At the end of a robot's forearm, this part holds a hand unit 74 mm wide that tilts ±120°, and the gears that drive it. The datum is where the forearm axis meets the tilt axis. The tilt axis runs in a 50 x 72 x 12 bearing and a 50 x 62 x 5 seal on each side. Two cross shafts lie in line with each other, 90 mm behind it and parallel to it, each in a 20 x 47 x 20.6 bearing, with bevel wheels up to 65 mm across between them. On each outer side a 111 mm spur wheel on the tilt axis meets a 75 mm pinion, from 58 to 68 mm off centre. The forearm ends 155 mm behind, with a 74 mm spigot and four M8 screws on an 88 mm square. Peak torque is 100 N m in tilt and 140 N m in twist. Grease stays in, coolant stays out, weight counts; 40 a year.

Weight at the end of an arm and a hollow fork both favour a sand casting in A356, bored in place so that the four bearing seats line up in pairs.

- **Fork:** the gap is 78 mm, which leaves 2 mm on either side of the hand. It runs further back above and below than in the middle, so the hand can tilt without striking the bevel gears' room.
- **Cheeks:** 22 mm thick, which is 5 mm of seal, 12 mm of bearing and a 5 mm recess for the spur gears. The recess has radii of 57 and 39 mm, 1.5 mm clear of the teeth. A cover takes the rest of their width.
- **Bevel room:** 34 mm in radius round the cross shafts, cored through from the forearm side.
- **Rear face:** socket, O-ring groove and four M8 threads. In twist each screw shares 140 / (4 x 0.062) = 0.56 kN.

The outside parts at the middle plane and has 2.5° of draft.

The part in CadQuery (millimetres):

```python
"""Wrist housing."""

import math
import cadquery as cq

FOREARM = 795
STOCK = 3  # left on cast faces that are machined
MARK_D, MARK_DEPTH = 4, 2  # zero marks
WRIST_X = 640
WRIST_SCREWS, WRIST_PILOT, NOSE_L, CROSS_X = 88, 74, 14, -90  # square of the wrist's screws; cross shafts behind the wrist centre
CHEEK_IN, CHEEK_FLOOR, CHEEK_OUT, CHEEK_R, CROSS_R = 39, 56, 61, 70, 53
BEVEL_ROOM = 34
GEAR_ROOM = (57, 39)
STUB_TO = 30
BEARINGS = {"6910": (50, 72, 12), "3204": (20, 47, 20.6)}
N7 = 0.02
GLANDS = {2: (2.7, 1.5)}  # width and depth of an O-ring's groove, by its cord
WRIST_RING = (80, 2)
CIRCLIP_GROOVE, CIRCLIP_SLOT = 49.5, 1.85  # DIN 472, for the 47 bore
LEAD = 0.5


def polar(radius, angle):
    return radius * math.cos(math.radians(angle)), radius * math.sin(math.radians(angle))


def seat_d(bearing):
    return BEARINGS[bearing][1] - N7


WRIST_MARK = (0, 45, 72)
WRIST_BACK, CIRCLIP_Y = WRIST_X - FOREARM, STUB_TO + BEARINGS["3204"][2]
CHEEK_SCREWS = [polar(CHEEK_R - 6.5, angle) for angle in (-100, -50, 0, 50, 100)] + [(CROSS_X + x, z) for x, z in (polar(CROSS_R - 6.5, angle) for angle in (110, 180, 250))]


def across(y):
    """The plane of x and z at that y; it faces -y."""
    return cq.Workplane("XZ", origin=(0, y, 0))


def pear(front, rear, y):
    """The outline round the wheel on the tilt axis and the pinion on the cross shaft."""
    lean = 90 + math.degrees(math.asin((front - rear) / -CROSS_X))
    (fx, fz), (rx, rz) = polar(front, lean), polar(rear, lean)
    return (
        across(y)
        .moveTo(fx, -fz)
        .threePointArc((front, 0), (fx, fz))
        .lineTo(CROSS_X + rx, rz)
        .threePointArc((CROSS_X - rear, 0), (CROSS_X + rx, -rz))
        .close()
    )


def wrist_housing_outside():
    r = CHEEK_R + 4
    end = WRIST_BACK - STOCK - 3
    outline = (
        cq.Sketch()
        .polygon([(end, -66), (-70, -66), (-20, -r), (r, -r), (r, r), (-20, r), (-70, 66), (end, 66), (end, -66)])
        .vertices(">X")
        .fillet(r - 1)
        .reset()
        .vertices(cq.selectors.BoxSelector((-21, -100, -1), (-19, 100, 1)))
        .fillet(100)
        .reset()
        .vertices(cq.selectors.BoxSelector((-71, -100, -1), (-69, 100, 1)))
        .fillet(200)
        .reset()
    )
    # a cast shape that narrows both ways from the parting
    return across(0).placeSketch(outline).extrude(CHEEK_OUT + STOCK, taper=2.5).mirror("XZ", union=True)


def wrist_housing_cores():
    """The fork's gap, and the bevel gears' room, each with its prints."""
    gap = (
        across(CHEEK_IN)
        .polyline([(-100, -98), (110, -98), (110, 98), (-100, 98), (CROSS_X + 45, 0)])
        .close()
        .extrude(2 * CHEEK_IN)
        .edges(cq.selectors.NearestToPointSelector((CROSS_X + 45, 0, 0)))
        .fillet(BEVEL_ROOM + 5)
    )
    r = BEVEL_ROOM
    x0, x1 = WRIST_BACK + 26, CROSS_X + r
    room = (
        cq.Workplane("XY")
        .box(x1 - x0, 54, 2 * r)
        .translate(((x0 + x1) / 2, 0, 0))
        .edges("|Y and >X")
        .fillet(r - 1)
    )
    neck = cq.Workplane("YZ", origin=(WRIST_BACK + 30, 0, 0)).circle((WRIST_PILOT - 6) / 2).extrude(-110)
    return gap, room.union(neck)


def cheek_cutter():
    """All that is machined from the cheek on the +y side."""
    cutter = across(CHEEK_OUT).rect(400, 200).extrude(-10)
    cutter = cutter.union(pear(*GEAR_ROOM, CHEEK_FLOOR).extrude(-10))

    # bearing of the tilt axis and its shaft seal
    r, step = seat_d("6910") / 2, CHEEK_FLOOR - BEARINGS["6910"][2]
    tilt_bore = (
        cq.Workplane("XY")
        .polyline([
            (0, CHEEK_FLOOR - 20), (31, CHEEK_FLOOR - 20), (31, step), (r, step),
            (r, CHEEK_FLOOR - LEAD), (r + LEAD, CHEEK_FLOOR), (0, CHEEK_FLOOR),
        ])
        .close()
        .revolve(360, (0, 0), (0, 1))
    )

    # bearing of the cross shaft and its circlip
    r, step, groove = seat_d("3204") / 2, CHEEK_FLOOR - 26, CIRCLIP_GROOVE / 2
    cross_bore = (
        cq.Workplane("XY", origin=(CROSS_X, 0, 0))
        .polyline([
            (0, CHEEK_FLOOR - 32), (20, CHEEK_FLOOR - 32), (20, step), (r, step),
            (r, CIRCLIP_Y), (groove, CIRCLIP_Y), (groove, CIRCLIP_Y + CIRCLIP_SLOT), (r, CIRCLIP_Y + CIRCLIP_SLOT),
            (r, CHEEK_FLOOR - LEAD), (r + LEAD, CHEEK_FLOOR), (0, CHEEK_FLOOR),
        ])
        .close()
        .revolve(360, (0, 0), (0, 1))
    )

    screws = across(CHEEK_OUT).pushPoints(CHEEK_SCREWS).circle(2).extrude(13)
    return cutter.union(tilt_bore).union(cross_bore).union(screws)


def make_wrist_housing():
    gap, room = wrist_housing_cores()
    wrist = wrist_housing_outside().cut(gap).cut(room)

    # back face, with the pilot bore, the O-ring's groove and the screws
    wrist = wrist.cut(cq.Workplane("YZ", origin=(WRIST_BACK, 0, 0)).rect(200, 200).extrude(-45))
    r, depth = WRIST_PILOT / 2, NOSE_L + 4
    pilot = (
        cq.Workplane("XY", origin=(WRIST_BACK, 0, 0))
        .polyline([(0, 0), (0, r + LEAD), (LEAD, r), (depth, r), (depth, 0)])
        .close()
        .revolve(360, (0, 0), (1, 0))
    )
    bore, cord = WRIST_RING
    (width, depth), middle = GLANDS[cord], bore + cord
    gland = (
        cq.Workplane("YZ", origin=(WRIST_BACK, 0, 0))
        .circle((middle + width) / 2)
        .circle((middle - width) / 2)
        .extrude(depth)
    )
    screws = (
        cq.Workplane("YZ", origin=(WRIST_BACK, 0, 0))
        .rect(WRIST_SCREWS, WRIST_SCREWS, forConstruction=True)
        .vertices()
        .circle(4)
        .extrude(23)
    )
    wrist = wrist.cut(pilot).cut(gland).cut(screws)

    cheek = cheek_cutter()
    wrist = wrist.cut(cheek).cut(cheek.mirror("XZ"))

    # Spot faces and M12 x 1.5 threads for screw plugs
    for side in (1, -1):
        place = (CROSS_X - 20 + 8 * side, 0, 63 * side)
        wrist = wrist.cut(cq.Workplane("XY", origin=place).circle(11).extrude(20 * side))
        wrist = wrist.cut(cq.Workplane("XY", origin=place).circle(6).extrude(-32 * side))

    # A drilled dot. The two of an axis stand in line at its zero.
    point = MARK_D / 2 / math.tan(math.radians(59))
    zero_mark = (
        cq.Workplane("XZ", origin=WRIST_MARK)
        .polyline([(0, -MARK_DEPTH - point), (MARK_D / 2, -MARK_DEPTH), (MARK_D / 2, 3), (0, 3)])
        .close()
        .revolve(360, (0, 0), (0, 1))
    )
    return wrist.cut(zero_mark)


result = make_wrist_housing()
```
